A frameless motor sits in a round housing and needs an end cap that carries the rotor's lower bearing. Heights are from the housing's end face, positive into the motor.

- Housing: 66 mm outside, 50 mm bore, four M3 threads on a 58 mm circle at 45°.
- Bearing 6804, 20 × 32 × 7 mm, lying between −4 and +3. It must hold the shaft lengthwise against 50 N either way.
- The stator starts at +8.
- An encoder hangs below, with its face at −6. It has two M3 × 10 screws on a 44 mm circle, at 90° and 270°, through a 3 mm flange.
- The motor's lead passes at radius 20.5, at 0°, in a bush of 7 mm outside.
- One per machine, 60 machines a year.

Rotor and stator must run on one axis, so the cap needs two concentric fits: a spigot in the housing's bore and a seat for the bearing. Both are turned, in 6061.

The flange is 6 mm thick. The spigot, 49.96 mm across, rises 3 mm and ends level with the bearing, 5 mm short of the stator.

A shoulder under the bearing takes push one way only. For the other way the ring is bonded: the seat is 32.02 mm, which leaves 0.02 mm for retaining compound. Over 6.5 mm of seat, 50 N is less than 0.1 MPa.

The lead's hole is the tightest spot. It reaches from radius 17 to 24, with about 1 mm of metal left to the bearing's seat and to the spigot's outside. The encoder's threads go through all 9 mm. These holes and the four for the housing's screws are made in a drill jig.

CAD program (CadQuery, mm):

```python
"""Motor cap. The housing's end face is z = 36, and z runs up into the motor."""

import cadquery as cq

HOUSING_Z = 36
HOUSING_PCD = 58
CAP_T = 6
ROTOR_BEARINGS = (32, 65)
ENCODER_PCD = 44
CLEAR = {3: 3.4}

MOTOR_LEAD_AT = (20.5, 0)


def make_motor_cap():
    low, seat = HOUSING_Z - CAP_T, ROTOR_BEARINGS[0]
    return (
        cq.Workplane("XZ")
        .polyline([(14, low), (32.5, low), (33, low + 0.5), (33, HOUSING_Z), (24.98, HOUSING_Z), (24.98, HOUSING_Z + 2.5), (24.5, HOUSING_Z + 3),
                   (16.5, HOUSING_Z + 3), (16.01, HOUSING_Z + 2.5), (16.01, seat), (14, seat)])
        .close()
        .revolve(360, (0, 0), (0, 1))
        .copyWorkplane(cq.Workplane("XY", origin=(0, 0, HOUSING_Z + 3)))
        .polarArray(HOUSING_PCD / 2, 45, 360, 4)
        .hole(CLEAR[3])
        .polarArray(ENCODER_PCD / 2, 90, 360, 2)
        .hole(3)
        .pushPoints([MOTOR_LEAD_AT])
        .hole(7)
    )


result = make_motor_cap()
```
